- Takes the upper end of the spring that presses a floor scrubber's brush deck down.
- Datum: the actuator's axis, at the underside of the 8 mm steel floor plate.
- The floor plate has an opening here: 25 mm ahead and behind, 24 mm to the left, 66 mm to the right. The actuator's gearbox goes up through it first, so this part is fitted afterwards, from below.
- The actuator's 30 mm tube stays in the middle and tilts up to 1°.
- Its motor hangs to 3 mm above the datum, on the right.
- When the deck is raised, a brush motor 86 mm across comes up to 6 mm below the datum. Its axis is 79 mm ahead.
- Spring: 44 mm outside, 3.5 mm wire. It pushes up with 150 N, and with 280 N when the deck is raised.
- Dirty spray from the brushes; the spring's end rubs at every lift.
- 300 a year.

The opening has to be large for the gearbox and then carry a spring that is smaller than it. A separate plate, screwed on from below, bridges it.

It is laser-cut from 3 mm stainless 304. The spring's end would rub through a coating, and spray would then rust plain steel; bare stainless avoids both.

The plate is 84 mm long, so it laps the floor plate by 17 mm ahead of the opening and behind it, and 68 mm wide. The 36 mm hole leaves 3 mm round the actuator's tube for its tilt, and the 44 mm spring still rests on metal all round. The plate's front edge reaches 6 mm over the raised brush motor; at 3 mm thick it clears the motor by 3 mm, and the front screw's head passes 4 mm behind it.

At 280 N each half of the spring pushes 140 N about 12 mm from the opening's edge. Across the hole 32 mm of metal is left: 140 × 12 / 48 = 35 MPa. Two M5 screws in opposite corners hold the plate, since the spring always presses it home.

The part in CadQuery (millimetres):

```python
"""Upper seat. Bridges the actuator's opening in the floor plate, and carries the deck's spring.
z = 0 is its underside, which the spring presses on; the brief's datum lies at z = 3, on its upper face."""

import cadquery as cq

SIDES = (1, -1)
CLEAR = {3: 3.4, 4: 4.5, 5: 5.5, 6: 6.6, 8: 9, 10: 11}  # ISO 273, medium

LIFT_Y = -86
SEAT_SCREWS = [(s * 25, LIFT_Y + s * 34) for s in SIDES]
SEAT_T = 3

result = (
    cq.Workplane("XY")
    .box(68, 84, SEAT_T, centered=(True, True, False))
    .edges("|Z")
    .fillet(8)
    .cut(cq.Workplane("XY").circle(36 / 2).extrude(SEAT_T))
    .cut(
        cq.Workplane("XY")
        .pushPoints([(x, y - LIFT_Y) for x, y in SEAT_SCREWS])
        .circle(CLEAR[5] / 2)
        .extrude(SEAT_T)
    )
)
```
